A clamp jaw is closed by a hand nut on a fixed M5 stud (0.8 mm pitch), and this note covers that nut. Cold fingers must reach 400 N of clamping force with it.

Datum: the outer face of the jaw's 10 mm washer, with the jaw in its nominal position. The stud runs outward from there to the underside of its socket head at 32.5 mm. The head is 8.5 mm across and 5 mm high. The nut follows the jaw from 3 mm inward to 5 mm outward; there it must stop against the stud's head, so that it cannot be lost in the dark. The head should stay covered throughout. At assembly the stud is put through the nut from the outer end and screwed into the clamp with a key. It lives outdoors in dew, and we build 500 a year.

Finger force sets the diameter. An M5 thread at 400 N needs about 0.2 × 400 × 5 = 400 N mm, which is 36 N at the rim of a 22.4 mm grip. Twenty-six ribs, about 1 mm high, keep cold fingers from slipping.

The piece is turned from 6061 bar, its ribs are hobbed, and it is anodised. A 10 mm stem, 20.2 mm long, matches the washer and sets the 20.5 mm long grip away from the jaw.

Only the first 12 mm is threaded; beyond it a 5.3 mm bore clears the stud. A 9 mm well takes the stud's head. Its floor lies 27.5 mm from the stem's end, so it meets the head at 32.5 mm after exactly 5 mm of opening. At 40.7 mm overall, the knob still covers the head when the jaw is fully closed.

The model, in FreeCAD:

```python
"""Knob."""

import math
import FreeCAD as App
import Part
from FreeCAD import Vector

UP = Vector(0, 0, 1)
LEAD = 0.3  # lead-in on bores and shaft ends
DRILL_POINT = 0.3  # height of a 118 degree point for each mm of diameter
CLAMP_TO = 16
JAW_BACK = 26
JAW_OPEN = 5
STUD_D = 5
STUD_L = 50
STUD_IN = 6.5
STUD_HOLE = 5.3
STUD_HEAD_Y = CLAMP_TO - STUD_IN + STUD_L
WASHER_T = 1
KNOB_Y = JAW_BACK + WASHER_T
STEM_D, STEM_L, KNOB_L, KNOB_D, KNOB_EDGE = 10, 20.2, 20.5, 22.4, 0.5
KNOB_RIBS, KNOB_MODULE, KNOB_SHIFT, KNOB_THINNING, RIB_MARGIN = 26, 0.8, 1, 0.2, 1.8  # the ribs have hobbed flanks
KNOB_ROOT_D = KNOB_MODULE * (KNOB_RIBS - 2.5 + 2 * KNOB_SHIFT)
KNOB_THREAD_L, KNOB_WELL_D = 12, 9
KNOB_WELL_Z = STUD_HEAD_Y - JAW_OPEN - KNOB_Y


def polar(r, degrees):
    return Vector(r * math.cos(math.radians(degrees)), r * math.sin(math.radians(degrees)), 0)


def turned(points):
    """A turned piece, from the (radius, z) of its half section."""
    section = Part.makePolygon([Vector(r, 0, z) for r, z in points + points[:1]])
    return Part.Face(section).revolve(Vector(0, 0, 0), UP, 360)


def teeth_outline(teeth, module, shift, thinning, outside):
    """20 degree involute teeth, the first on +x."""
    angle = math.radians(20)
    pitch_r = module * teeth / 2
    base_r, root_r, tip_r = pitch_r * math.cos(angle), pitch_r - module * (1.25 - shift), outside / 2
    involute = lambda a: math.tan(a) - a
    thickness = module * (math.pi / 2 + 2 * shift * math.tan(angle)) - thinning
    half = lambda r: math.degrees(thickness / 2 / pitch_r + involute(angle) - involute(math.acos(base_r / r)))
    radii, step = (root_r, (root_r + tip_r) / 2, tip_r), 360 / teeth
    edges = []
    for k in range(teeth):
        at = k * step
        arcs = [
            [polar(r, at - half(r)) for r in radii],
            [polar(tip_r, at + side * half(tip_r)) for side in (-1, 0, 1)],
            [polar(r, at + half(r)) for r in reversed(radii)],
            [polar(root_r, at + half(root_r)), polar(root_r, at + step / 2), polar(root_r, at + step - half(root_r))],
        ]
        edges += [Part.Arc(*points).toShape() for points in arcs]
    return Part.Face(Part.Wire(edges))


def drilled(d, depth):
    """A blind hole down from the origin, with its drill point."""
    return turned([(0, 0), (0, -depth - DRILL_POINT * d), (d / 2, -depth), (d / 2, 0)])


def knob_profile():
    """The turned outside as (radius, z), from the stem's end."""
    stem, root, tip, end, rise = STEM_D / 2, KNOB_ROOT_D / 2 - 0.1, KNOB_D / 2, STEM_L + KNOB_L, (KNOB_D - KNOB_ROOT_D) / 2
    return [(stem - LEAD, 0), (stem, LEAD), (stem, STEM_L), (root - LEAD, STEM_L), (root, STEM_L + LEAD), (root, STEM_L + RIB_MARGIN), (tip, STEM_L + RIB_MARGIN + rise / 2),
            (tip, end - RIB_MARGIN - rise / 2), (root, end - RIB_MARGIN), (root, end - KNOB_EDGE), (root - KNOB_EDGE, end)]


end = STEM_L + KNOB_L
ribs = teeth_outline(KNOB_RIBS, KNOB_MODULE, KNOB_SHIFT, KNOB_THINNING, KNOB_D + 0.2)
ribs.rotate(Vector(0, 0, 0), UP, 180 / KNOB_RIBS)
knob = ribs.extrude(UP * end)
knob = knob.common(turned([(0, 0), *knob_profile(), (0, end)]))
knob = knob.cut(Part.makeCylinder(STUD_D / 2, end))
knob = knob.cut(drilled(STUD_HOLE, end - KNOB_THREAD_L).translated(Vector(0, 0, end)))
knob = knob.cut(Part.makeCylinder(KNOB_WELL_D / 2, end - KNOB_WELL_Z, Vector(0, 0, KNOB_WELL_Z)))

result = knob
Part.show(result)
```
